As a toy robot's leg swings, its arm must swing the other way. You are designing the link between them.

Take the leg's crank as datum. It is a round plastic boss, 8.8 mm across. The shoulder's plastic crank pin is 4.0 mm across, on a parallel axis 94.15 mm away. The crank moves about 2 mm up and down, up to twice a second, and the shoulder turns 15° each way.

Along the axes the link has a slot 3.8 mm wide, between the cranks' shoulders and ribs in the torso. The ribs keep it from walking off, so it needs no clips. It is slid onto its pins sideways.

The most it carries is 16 N, push or pull; above that a clutch in the shoulder slips. It runs dry, indoors, and should be quiet. Two go into each robot: 200,000 a year.

Push is the case that sizes this link, because it is long and the slot allows little thickness. I make it 3 mm thick, which leaves 0.8 mm of side play, and 4.6 mm wide. In acetal (2,600 MPa) with free ends it buckles at π² × 2,600 × 10.4 / 94.15² = 30 N, against 16 N. A pull of 16 N stresses the two sides of an eye by only 16 / (2 × 1.7 × 3) = 1.6 MPa.

Acetal also runs dry on the plastic cranks, so the eyes need no bushes. The shoulder's pin is acetal too, a pair that can squeak, so the noise is to be tested. Their bores are 8.95 and 4.2 mm, which gives 0.15 and 0.2 mm of play, and each has a 1.7 mm wall round it.

It is injection moulded as a flat bar, the same on both faces. A plain two-plate mould makes it, and either face can point outward, so it fits the left or the right side.

The model, in CadQuery:

```python
"""Arm rod."""

import math
import cadquery as cq

HIP = (0, 153)  # y, z
CRANK = (HIP[0] + 12, HIP[1])  # the leg's crank, which works the arm rod
SHOULDER = (57, 0, 245)  # x, y, z of the left shoulder
SHOULDER_CRANK = -8  # ahead of the shoulder
CRANK_D = 8.8
LINK_T, LINK_W = 3, 4.6  # the link's thickness and width
HUB_PIN_D = 4
ARM_ROD_TOP = (SHOULDER[1] + SHOULDER_CRANK, SHOULDER[2])
long = math.dist(CRANK, ARM_ROD_TOP)
near_d = CRANK_D + 0.15
far_d = HUB_PIN_D + 0.2

rod = cq.Workplane("XY").box(long, LINK_W, LINK_T).translate((long / 2, 0, 0))
for x, d in ((0, near_d), (long, far_d)):
    end = cq.Workplane("XY", origin=(x, 0, 0))
    rod = rod.union(end.circle(d / 2 + 1.7).extrude(LINK_T / 2, both=True))
    rod = rod.cut(end.circle(d / 2).extrude(LINK_T, both=True))

result = rod
```
